This beam joins the body of an eight-rotor cargo drone to a fork that carries two rotors. Distances are from the craft's centre.
- Body end: two collars, each 8 mm wide, centred at 88 and 130 mm. They sit between plates 38 mm apart and can be bored to suit. They are slit, and bolts draw them shut on retaining compound.
- Outer end: a cast fork whose socket runs from 327 mm to a shoulder at 366 mm. The socket stays as cast, 0.4 mm wider than the beam, which is bonded into it.
- The fork's roll and reach must be fixed for good, since they set the rotors' direction.
- Load: two rotors lift 50 N each, 700 mm out along the beam and 290 mm to either side. One may stop while the other pulls.
- Two supply pairs, two signal pairs and the motors' cooling air pass along it.
- Outdoors, in rain. 160 a year.

Leads and air need a hollow beam, and a round tube also takes the twist when one rotor stops. Between plates 38 mm apart, a 34 mm tube leaves 2 mm of collar above and below.

At the outer collar the bending is 100 N × 0.57 m = 57 N m. With a 1 mm wall the section modulus is 831 mm³, so the stress is 69 MPa; 6061-T6 yields near 275. Twist of 50 N × 290 mm adds under 10 MPa.

The piece is sawn to 284 mm, from 82 to 366 mm, so it passes through both collars and meets the fork's shoulder. One jig drills three 3.3 mm rivet holes: one on top at the inner collar, and two below in the fork's socket. Drilled together, they set the roll between body and fork, but they can't hold it alone: when one rotor stops, the twist of 14.5 N m would put 850 N on the single rivet at the body, which leaves a 3.2 mm aluminium blind rivet no margin. The bonds in the collars and the fork carry it, at about 0.5 MPa or less. Paint keeps the weather off the rest; the seats, up to 134 mm and from 327 mm on, are masked, since the bonds need bare metal.

The part in FreeCAD (millimetres):

```python
"""Arm. It runs outward along z from its inner end, which lies 82 mm from the craft's centre; +y is up."""

import FreeCAD as App
import Part
from FreeCAD import Vector

FORK_R = 370
ARM_RIVET_HOLE = 3.3
CLAMP_R = (88, 130)
ARM_D = 34
TUBE_WALL = 1
ARM_FROM = 82
ARM_TO = FORK_R - 4
FORK_RIVETS = (-32, -16)


def rod(a, b, d):
    """A round bar, or a hole, from a to b."""
    way = b - a
    return Part.makeCylinder(d / 2, way.Length, a, way)


def ring(bore, d, length):
    return Part.makeCylinder(d / 2, length).cut(Part.makeCylinder(bore / 2, length))


ARM_RIVETS = [(CLAMP_R[0] - ARM_FROM, 1), *((FORK_R + x - ARM_FROM, -1) for x in FORK_RIVETS)]  # along the tube, and on top or below

part = ring(ARM_D - 2 * TUBE_WALL, ARM_D, ARM_TO - ARM_FROM)
for z, side in ARM_RIVETS:
    part = part.cut(rod(Vector(0, 0, z), Vector(0, side * ARM_D, z), ARM_RIVET_HOLE))

result = part
Part.show(result)
```
